At the top of a walking robot's thigh, one bearing carries all the leg's bending. Design the ring that holds it. Measure downward from the thigh's mounting face.

- Thigh: a 64 mm bore above that face; four M5 screws at 45, 135, 225 and 315 degrees and two 5 mm dowels at 90 and 270, all on a 76 mm circle. The room below is 86.8 mm across.
- Bearing: crossed roller, 40 × 65 × 10, from 1.5 to 11.5 mm down. Its outer ring is split and must be clamped endways.
- Below: a plate whose face lies 14.5 mm down. Its collar reaches up to the bearing, and eight M4 screws come through it on a 76 mm circle, from 22.5 degrees on.
- A 60 mm shaft flange turns inside the top.

Loads are 130 N m of bending and 50 N m of torque. We need 800 a year.

The bearing must sit true to the thigh's bore, so this is a turned part: 6061-T6 tube, with spigot and bearing seat turned true to each other, then tapped and anodised. The spigot is 63.96 mm and the bearing's seat 65.02, which leaves room for retaining compound because the slim ring bears no press fit.

A lip narrows the bore to 61 mm. That gives the outer ring a 2 mm shoulder and clears the 60 mm flange by 0.5 all round. The body ends 0.1 mm short of the plate, so the M4 screws clamp the bearing and not the housing.

Both sets of threads share the 76 mm circle but are turned 22.5 degrees apart, so they can overlap in depth within a body only 14.4 mm long. The M5 threads leave 3 mm to the bearing's seat. Two dowels take the torque at 50/0.076 = 660 N each. I ream four holes, evenly spaced; the thigh uses two.

The part in FreeCAD (millimetres):

```python
"""Yaw housing. z points up from the top face of the shaft's flange; the thigh's mounting face is z = -8."""

import math
import FreeCAD as App
import Part
from FreeCAD import Vector

PITCH = {4: 0.7, 5: 0.8}  # ISO 261 coarse
DRILL_POINT = 140

# Diameters of the yaw drive. Its output face is z = 0.
D = 86
SCREW = 5  # output and mounting screws
FLANGE = 60
SPIGOT = 64
MOUNT_CIRCLE = 76
ROLLER = (40, 65, 10)  # crossed roller bearing: bore, outside, width
DOWEL = (5, 12)  # two pass the torque from the housing to its link: diameter, length

YAW_DROP = 21.5  # from the head's output to the drive's
NOSE = 8
LIP = 1.5
SPIGOT_H = 1.5
BOND = 0.02  # play for retaining compound at the crossed roller bearings, whose slim rings bear no press
REAM_PRESS = -0.02
JOINT_GAP = 1  # between links that turn on each other
EDGE = 0.3  # lead-in on each edge that stands out


def pilot_hole(kind, d, depth):
    """Diameter and full depth of the drilling that a feature needs."""
    if kind == "tap":
        return d - PITCH[d], depth + 2 * PITCH[d]
    return round(d - 0.2, 1), depth + 0.8


def cutters(kind, start, end, d, spots):
    """The solids that a feature takes away, one at each spot, from level start to level end."""
    way = Vector(0, 0, math.copysign(1, end - start))
    depth = abs(end - start)
    drill, full = pilot_hole(kind, d, depth)
    point = drill / 2 / math.tan(math.radians(DRILL_POINT / 2))
    solids = []
    for x, y in spots:
        at = Vector(x, y, start)
        hole = Part.makeCylinder(d / 2, depth, at, way)
        pilot = Part.makeCylinder(drill / 2, full - depth, at + way * depth, way)
        tip = Part.makeCone(drill / 2, 0, point, at + way * full, way)
        solids.append(hole.multiFuse([pilot, tip]))
    return solids


def polar(d, angles):
    return [(d / 2 * math.cos(math.radians(a)), d / 2 * math.sin(math.radians(a))) for a in angles]


def turned(outline):
    """An outline of (radius, z) revolved about z."""
    points = [Vector(r, 0, z) for r, z in outline]
    face = Part.Face(Part.makePolygon(points + points[:1]))
    return face.revolve(Vector(0, 0, 0), Vector(0, 0, 1), 360)


YAW_PLATE_TOP = -YAW_DROP - JOINT_GAP
YAW_PLATE_SPOTS = polar(MOUNT_CIRCLE, [22.5 + 45 * k for k in range(8)])

rear, front = YAW_PLATE_TOP + 0.1, SPIGOT_H - NOSE  # short of the plate, which so clamps the bearing's split ring
shoulder = -NOSE - LIP
body_r = D / 2
spigot_r = (SPIGOT - 0.04) / 2
seat_r = (ROLLER[1] + BOND) / 2
bore_r = (FLANGE + 1) / 2

blank = turned([
    (body_r - EDGE, rear),
    (body_r, rear + EDGE),
    (body_r, -NOSE - EDGE),
    (body_r - EDGE, -NOSE),
    (spigot_r, -NOSE),
    (spigot_r, front - EDGE),
    (spigot_r - EDGE, front),
    (bore_r + EDGE, front),
    (bore_r, front - EDGE),
    (bore_r, shoulder + EDGE),
    (bore_r + EDGE, shoulder),
    (seat_r, shoulder),
    (seat_r, rear + EDGE),
    (seat_r + EDGE, rear),
])

# The threads and dowel holes by which a housing is held.
features = cutters("tap", -NOSE, -NOSE - 9, SCREW, polar(MOUNT_CIRCLE, range(45, 360, 90)))
# A housing has four dowel holes, and each link takes two of them.
features += cutters("ream", -NOSE, -NOSE - DOWEL[1] / 2, DOWEL[0] + REAM_PRESS, polar(MOUNT_CIRCLE, range(0, 360, 90)))
features += cutters("tap", rear, YAW_PLATE_TOP + 9, 4, YAW_PLATE_SPOTS)

result = blank.cut(features)
Part.show(result)
```
